Body of the sounder on a 50 mm signal tower, gripped by hand to turn it on and off. Datum: centre of its lower rim, z up, angles from +x, direction arrow at −90°.

- Socket carrier, PC, enters from below and stays for good, watertight: 49.1 mm across from z = 1.2 to 3.9, then 48.6 tapering to 48.4 mm at z = 10.3; keyway 3.2 mm wide and deep in its top edge at 127.5°.
- O-ring, 48.6 mm outside, below the carrier.
- Circuit board on the carrier: 36 mm round, up to z = 50.
- Sound chamber, from above: plate 44 mm round, 2 mm thick, underside z = 62.5, sealed.
- Cap: seats at z = 67, 51 mm round; feet reach 44.1 mm across.
- Sound and water leave under the cap through at least 150 mm².
- Hosed down; −30 to +50 °C.
- 30,000 a year.

The carrier is PC, so a PC V0 housing can be welded to it by ultrasound. The carrier's foot is already oversize for the 48.8 mm bore. I add a second band at the top of that bore, 1.5 mm high with 0.3 mm of interference, and a ledge at 10.3 mm that stops the weld. A 3 mm key sets the angle.

For the hand there is a 52 mm collar, 11 mm high, with a raised arrow. From 38 mm up, 24 grooves 1 mm deep run to the top. They give grip, and each ends in an opening 2.5 mm high, about 200 mm² in all. The sills are level with the chamber's upper face, so water runs out.

The chamber overlaps its ledge by 1.5 mm, where sealant closes it. The grooves widen upward and the bore downward, so both draw from the mould; two jaws form the collar. Behind the grooves' lower ends the wall is still about 1.3 mm.

The model, in build123d:

```python
"""Sounder housing."""

from math import radians, tan
from build123d import *

BODY_R = 25
COLLAR_R, COLLAR_H, COLLAR_BEVEL = 26, 11, 1
ARROW_W, ARROW_RISE = 13, 0.7
DIMPLE_D, DIMPLE_AT, DIMPLE_DEPTH = 3.5, (-6.5, 4.5), 0.6
LIGHT_TURN, SOUNDER_TURN = -22.5, 30
WALL = 2
DRAFT = 1
FIT_DRAFT = 0.75
MOUTH_R, BORE_R, LEDGE_Z, RECESS_R = 24.4, 23.2, 10.3, 24.8  # the carrier's seat, and room for the seal
KEY_AT, KEY_W, KEY_H = 180, 3, 3  # sets the carrier's angle before the weld closes
PLAY, GAP, LEAD_IN = 0.15, 0.2, 0.4  # play on a radius, gap between faces
JOINT_CORD = 1.8
SQUEEZE = 0.4
SEAT_H = JOINT_CORD - SQUEEZE - GAP
FLANGE_T, SKIRT_PLAY = 1.2, 0.1
WELD_H, WELD_BITE = 1.5, 0.15  # shear bands with 0.3 of interference: the carrier's foot seals, its top takes the pull of the joint below
FLANGE_TOP = SEAT_H + FLANGE_T
SOUNDER_H = 67
GROOVES, GROOVE_W, GROOVE_DEPTH, GROOVE_Z = 24, 3.2, 1, 38
OUTLET_H = 2.5
CHAMBER_R = 22
CHAMBER_LEDGE = 1.5
CHAMBER_Z = SOUNDER_H - OUTLET_H - WALL


def lean(height, angle=DRAFT):
    return height * tan(radians(angle))


def turned(*profile, start=0, end=360):
    """A profile of (r, z) points revolved about z."""
    with BuildPart() as body:
        with BuildSketch(Plane.XZ):
            Polygon(*profile, align=None)
        revolve(axis=Axis.Z, revolution_arc=end - start)
    return body.part.rotate(Axis.Z, start)


def ring(r0, r1, z0, z1, start=0, end=360):
    return turned((r0, z0), (r1, z0), (r1, z1), (r0, z1), start=start, end=end)


def key(angle, play=0):
    with BuildPart() as rib:
        with BuildSketch(Plane.XY.offset(LEDGE_Z)):
            with PolarLocations(MOUTH_R, 1, angle):
                Rectangle(WALL + 2 * play, KEY_W + 2 * play)
        extrude(amount=-KEY_H - 2 * play, taper=DRAFT)
    return rib.part


def collar_bore(z, inset=0):
    """The (r, z) point of the collar's bore at a height, or inset from it."""
    return MOUTH_R - lean(z - FLANGE_TOP, FIT_DRAFT) - inset, z


def shell(upper, key_at):
    """A module's wall with collar, arrow and dimple; upper is its profile above the collar, outside first."""
    weld_band = [collar_bore(z, SKIRT_PLAY + WELD_BITE) for z in (LEDGE_Z, LEDGE_Z - WELD_H)]
    with BuildPart() as wall:
        with BuildSketch(Plane.XZ):
            Polygon((-ARROW_RISE / 2, 0), (ARROW_RISE / 2, 0), (ARROW_W / 2, COLLAR_H), (-ARROW_W / 2, COLLAR_H), align=None)
        extrude(amount=2 * COLLAR_R)
        add(ring(BODY_R, COLLAR_R + ARROW_RISE, 0, COLLAR_H), mode=Mode.INTERSECT)
        add(turned((MOUTH_R, FLANGE_TOP), (RECESS_R - lean(FLANGE_TOP), FLANGE_TOP), (RECESS_R, 0), (COLLAR_R, 0), (COLLAR_R, COLLAR_H),
                   (BODY_R, COLLAR_H + COLLAR_BEVEL), *upper, (BORE_R, LEDGE_Z), *weld_band, collar_bore(LEDGE_Z - WELD_H - LEAD_IN)))
        with BuildSketch(Plane.XZ):
            with Locations(DIMPLE_AT):
                Circle(DIMPLE_D / 2)
        pin = extrude(amount=COLLAR_R, mode=Mode.PRIVATE)
        add(pin - ring(0, COLLAR_R - DIMPLE_DEPTH, 0, COLLAR_H), mode=Mode.SUBTRACT)
        add(key(key_at))
    return wall.part


band, under, ledge_r = SOUNDER_H - GROOVE_Z, CHAMBER_Z - WALL, CHAMBER_R - CHAMBER_LEDGE
floor_r, sill = BODY_R - GROOVE_DEPTH, SOUNDER_H - OUTLET_H
with BuildPart() as housing:
    add(shell([(BODY_R, GROOVE_Z), (BODY_R - lean(band, FIT_DRAFT), SOUNDER_H),  # draft on the grooved band
               (CHAMBER_R + 2 * PLAY, SOUNDER_H), (CHAMBER_R + PLAY, CHAMBER_Z), (ledge_r, CHAMBER_Z),
               (ledge_r + PLAY, under), (BORE_R - lean(under - LEDGE_Z), under)], KEY_AT + LIGHT_TURN - SOUNDER_TURN))
    with BuildSketch(Plane.XZ):  # each groove ends in a sound outlet under the cap
        Polygon((floor_r, GROOVE_Z), (COLLAR_R, GROOVE_Z), (COLLAR_R, SOUNDER_H), (ledge_r, SOUNDER_H),
                (ledge_r, sill), (floor_r - lean(band, FIT_DRAFT), sill), align=None)
    groove = extrude(amount=GROOVE_W, both=True, mode=Mode.PRIVATE)
    with BuildSketch(Plane.YZ):
        with Locations((0, GROOVE_Z + band / 2)):
            Trapezoid(GROOVE_W + lean(band, FIT_DRAFT), band, 90 - FIT_DRAFT, rotation=180)
    groove &= extrude(amount=COLLAR_R, mode=Mode.PRIVATE)
    with PolarLocations(0, GROOVES):
        add(groove, mode=Mode.SUBTRACT)

result = housing.part
```
